Need: 2,000,000 a year. The part brings 56 A rms from a push-on receptacle to two diode cells in a potted rectifier, and spreads their 55 W over a ceramic plate.

Datum: screw axis at x = y = 0, plate surface at z = 0.

- Cells 5 mm square stand on it at (0, -8.7) and (8.7, 0).
- Tab 6.35 x 0.8 mm to IEC 61210, centred at (7, -9), flats facing along y, tip at z = 18.5. Some users solder a wire to it.
- The plate reaches 12.7 mm to each side. Keep 1 mm from an earthed tube of 8.5 mm diameter on the axis and from walls 13.35 mm out.
- Conductors overhead, from z = 1.7, end at x = 3.7 and y = -3.7. The tab's stem keeps 1 mm from them.
- A second piece lies turned 180 degrees about the axis, at least 2 mm away.
- 90 N push and pull, after an oven above 300 °C. Resin fills up to z = 5.5.

One strip can be both tab and heat spreader, so the tab's 0.8 mm sets the thickness throughout. CuCr1Zr conducts well and keeps its temper through the oven. It is stamped and bent in a progressive die, then nickel plated.

The arm is a flat L, 6.6 mm wide, which leaves 0.8 mm beside each cell. Its inner edge follows a 5.4 mm radius, 1.15 mm from the tube, and its outer edges stop at 12 mm. The ends run on to 45 degree mitres for more contact with the plate, and stay 2.4 mm from the second piece.

The stem is 4.3 mm wide. It starts at x = 4.85, so it clears the conductors overhead by 1.15 mm, and it carries 56 / 3.44 = 16 A/mm² over a short length. It bends up at 0.8 mm inside radius, between reliefs. The tab has a 1.8 mm detent hole, a 2.5 mm wire hole and a bevelled tip.

CAD program (CadQuery, mm):

```python
"""AC terminal."""

from math import copysign
import cadquery as cq

HEIGHT = 10
FLOOR = 2
TAB_W, SHEET = 6.35, 0.8
TIP_Z = HEIGHT + 11
NECK_W, STEM_W = 4.7, 4.3
HEAD_END, NECK_END, SHOULDER_END = 4.4, 6.8, 8.4
CLIP_W, CLIP_L = 0.9, 1.4
BEVEL_L, BEVEL_DEPTH = 0.8, 0.15
BLADE_HOLES = [(1.8, 4.5), (2.5, 7.4)]  # diameter and place: the receptacle's detent, a soldered wire
EDGE_R, NOTCH_R = 0.4, 0.3
FACE_TO_FACE = 18
IN_LINE = 14
AC_BLADE = (IN_LINE / 2, FACE_TO_FACE / 2)
PLATE_T = 0.5
ARM_IN, ARM_OUT, ARM_END, ARM_R = 5.4, 12, 3.7, 0.8
BEND_R, RELIEF_W = 0.8, 1
LOWER_Z = FLOOR + PLATE_T


def rounded(corners):
    """A face from corners (x, y, radius)."""
    points = [(x, y) for x, y, _ in corners]
    outline = cq.Sketch().polygon(points + points[:1])
    for x, y, radius in corners:
        if radius:
            outline = outline.reset().vertices(cq.selectors.NearestToPointSelector((x, y, 0))).fillet(radius)
    return outline.reset()


def blade_corners(length):
    """A blade from root to root: (across, down from the tip, radius)."""
    half = [(STEM_W / 2, length, 0), (STEM_W / 2, SHOULDER_END, EDGE_R), (TAB_W / 2, SHOULDER_END, EDGE_R),
            (TAB_W / 2, NECK_END, NOTCH_R), (NECK_W / 2, NECK_END, NOTCH_R),
            (NECK_W / 2, HEAD_END, NOTCH_R), (TAB_W / 2, HEAD_END, NOTCH_R),
            (TAB_W / 2, CLIP_L, EDGE_R), (TAB_W / 2 - CLIP_W, 0, EDGE_R)]
    return half + [(-x, y, radius) for x, y, radius in reversed(half)]


def bend_start(blade):
    return -blade[1] + SHEET / 2 + BEND_R


def blade_length(level):
    return TIP_Z - level - SHEET - BEND_R


def arm_corners(blade, level):
    """An arm from one side of its stem round to the other; lower arms run on to a mitre, to spread the heat."""
    near, far = abs(blade[0]) - STEM_W / 2, abs(blade[0]) + STEM_W / 2
    root = bend_start(blade)
    relief = root + RELIEF_W / 2
    reach = ARM_END + (ARM_OUT - ARM_IN if level == LOWER_Z else 0)
    corners = [(near, root, 0), (near, relief, EDGE_R), (near - RELIEF_W, relief, EDGE_R), (near - RELIEF_W, -ARM_OUT, ARM_R),
               (-reach, -ARM_OUT, ARM_R), (-ARM_END, -ARM_IN, ARM_R), (ARM_IN, -ARM_IN, ARM_IN),
               (ARM_IN, ARM_END, ARM_R), (ARM_OUT, reach, ARM_R),
               (ARM_OUT, relief, ARM_R), (far, relief, EDGE_R), (far, root, 0)]
    return [(x * copysign(1, blade[0]), y, radius) for x, y, radius in corners]


blade = AC_BLADE
level = LOWER_Z

along, out = blade
root = bend_start(blade)
tip = (along, -out, TIP_Z - level)
strip = cq.Workplane("XY").placeSketch(rounded(arm_corners(blade, level))).extrude(SHEET)

# Bend and blade
bend = (
    cq.Workplane("XZ", origin=(along, root, 0))
    .moveTo(0, SHEET / 2)
    .rect(STEM_W, SHEET)
    .revolve(90, (0, SHEET + BEND_R, 0), (-1, SHEET + BEND_R, 0))
)
blade_face = rounded(blade_corners(blade_length(level)))
for d, down in BLADE_HOLES:
    blade_face = blade_face.push([(0, down)]).circle(d / 2, mode="s").reset()
upright = (
    cq.Workplane(cq.Plane(origin=tip, xDir=(1, 0, 0), normal=(0, 1, 0)))
    .placeSketch(blade_face)
    .extrude(SHEET / 2, both=True)
)
strip = strip.union(bend).union(upright)

# Lead-in for the receptacle, on both faces
for side in (1, -1):
    bevel = (
        cq.Workplane("YZ", origin=tip)
        .polyline([(side * SHEET / 2, 0), (side * (SHEET / 2 - BEVEL_DEPTH), 0), (side * SHEET / 2, -BEVEL_L)])
        .close()
        .extrude(TAB_W / 2, both=True)
    )
    strip = strip.cut(bevel)

result = strip
```
